Wanted: the half shell that closes one side of a robot's upper arm, from the shoulder down to a turning joint 105 mm below. From the shoulder's roll axis and the arm's middle plane, the arm's metal plate has its outer face at 25 mm, with M2.5 threads 11 mm either side of centre and 24 mm down, the fork's cheek stands at 33 mm beside the arm's top, and the drives inside reach 41.3 mm from the arm's axis, while the shoulder's own cover allows 47 mm round the top. Through the shell pass a 28 mm spacer on the roll axis, a 9 mm stop pin that sweeps 88° at 27 mm radius, and, on the body side, half of a 10 mm wide way for cables; visitors may grip it with 50 N, and six are made a year.

Between drives at 41.3 mm and a limit of 47, the shell has an outside radius of 45 mm and a 2.5 mm wall. That leaves about 1.2 mm inside and 2 mm outside. The top is a dome about the roll axis, so the gap to the shoulder stays the same as the arm swings. Above 50 mm down, the side is flattened to 32 mm from the middle plane and clears the fork by 1 mm.

It is printed in nylon powder, since these cut-outs in a domed wall would need a costly mould for six pieces a year. The spacer gets a 30 mm hole, the stop pin a curved slot 11 mm wide, and the cables a wedge-shaped opening that follows the swing.

Two bosses stand on the metal plate and take M2.5 screws with sunk heads. Lower down, a 2 mm rib reaches to the plate, so a gripping hand cannot push the wall in at its middle. The edges along the seam have no such backing. Squeezed there with 50 N by a hand 80 mm wide, 25 N on each half shell, they bend in by up to 9 mm, reckoned as a free half ring without the stiffer dome. The stress is then about 13 MPa, where the nylon bears some 45 MPa, so they spring back unbroken. On the outer side the drives, 1.2 mm behind the wall, catch it once the edge has moved about 2 mm. On the body side nothing does, so there the shell as drawn gives way too far under a visitor's grip. It needs a second 2 mm rib on that side, 23 to 25 mm from the middle plane and 81 to 95 mm down, running from the wall to 0.2 mm short of the metal plate's edge. By the same reckoning the edge beside it then gives about 2 mm. The shell ends at 103 mm, 2 mm short of the turning joint.

CAD program (CadQuery, mm):

```python
"""Arm cover a."""

import math
import cadquery as cq

BOTH = (1, -1)

CLEAR = {2: 2.4, 2.5: 2.9, 3: 3.4, 4: 4.5, 5: 5.5, 6: 6.6, 8: 9}
CAP_HEAD = {2: 3.8, 2.5: 4.5, 3: 5.5, 4: 7, 5: 8.5, 6: 10, 8: 13}
BLOCK_HALF = 22
SEAM = 0.5
WALL = 2.5
ROLL_TRAVEL = (5, 93)
ROLL_STOP_R = 27
ROLL_RUBBER_D = 9
GUIDE_WAY = 10
ARM_SLOT = [(0, 0), (-60, -32), (-60, 60), (-6, 60)]
ARM_R = 45
TONGUE_HALF = 32
TONGUE_FOOT = -50
TWIST_SEAM = (-103, -105)
ARM_PLATE_T = 3
ARM_PLATE_FOOT = (-23, 31, -96)
ARM_COVER_SEATS = [(s * 11, -28.5, -24) for s in BOTH]
SPACER_D = 28


def block(xs, ys, zs):
    return cq.Workplane("XY").box(
        abs(xs[1] - xs[0]), abs(ys[1] - ys[0]), abs(zs[1] - zs[0])
    ).translate((sum(xs) / 2, sum(ys) / 2, sum(zs) / 2))


def rods(seats, d, span):
    """A cylinder over a span along each seat's axis, which points to the front."""
    return (
        cq.Workplane("XZ", origin=(0, seats[0][1] - span[0], 0))
        .pushPoints([(x, z) for x, _, z in seats])
        .circle(d / 2)
        .extrude(span[1] - span[0])
    )


def both_ways(half):
    return -half, half


def polar(r, angle):
    return r * math.cos(math.radians(angle)), r * math.sin(math.radians(angle))


ARM_PLATE_FACE = BLOCK_HALF + ARM_PLATE_T
ARM_COVER_GRIP = -ARM_COVER_SEATS[0][1] - ARM_PLATE_FACE
ARM_PLATE_AXIS = (0, -ARM_PLATE_FACE, 0)


def upper_arm_body(wall):
    r, foot = ARM_R - wall, TWIST_SEAM[0] - wall
    body = (
        cq.Workplane("XZ")
        .moveTo(0, r)
        .lineTo(0, foot)
        .lineTo(r, foot)
        .lineTo(r, 0)
        .threePointArc(polar(r, 45), (0, r))
        .close()
        .revolve(360, (0, 0, 0), (0, 1, 0))
    )
    for s in BOTH:
        body = body.cut(block(both_ways(99), (s * (TONGUE_HALF - wall), s * 99), (TONGUE_FOOT - wall, 99)))
    return body


def roll_track():
    start, end = 180, 180 + ROLL_TRAVEL[0] - ROLL_TRAVEL[1]
    middle = (start + end) / 2
    half = (ROLL_RUBBER_D + 2) / 2
    inner, outer = ROLL_STOP_R - half, ROLL_STOP_R + half
    return (
        cq.Workplane("XZ", origin=(0, -(BLOCK_HALF - 1), 0))
        .moveTo(*polar(outer, start))
        .threePointArc(polar(outer, middle), polar(outer, end))
        .tangentArcPoint(polar(inner, end), relative=False)
        .threePointArc(polar(inner, middle), polar(inner, start))
        .tangentArcPoint(polar(outer, start), relative=False)
        .close()
        .extrude(ARM_R)
    )


def make_arm_cover_a():
    """The left upper arm's front half, and the right one's rear half."""
    outside, room = upper_arm_body(0), upper_arm_body(WALL)
    return (
        outside.cut(room)
        .cut(block(both_ways(99), (-SEAM / 4, 99), both_ways(199)))
        .union(rods(ARM_COVER_SEATS, 9.5, (-ARM_COVER_GRIP, 2)))
        .union(block((-1, 1), (-ARM_R + 1, -ARM_PLATE_FACE), (ARM_PLATE_FOOT[2], -72)))
        # A clearance hole under each seat, and a counterbore over it
        .cut(rods(ARM_COVER_SEATS, CLEAR[2.5], (-ARM_COVER_GRIP - 1, 0)))
        .cut(rods(ARM_COVER_SEATS, CAP_HEAD[2.5] + 1, (0, 90)))
        .cut(rods([ARM_PLATE_AXIS], SPACER_D + 2, (0, 10)))
        .cut(cq.Workplane("XZ").polyline(ARM_SLOT).close().extrude(GUIDE_WAY / 2))
        .cut(roll_track())  # the roll stop's track
    )


result = make_arm_cover_a()
```
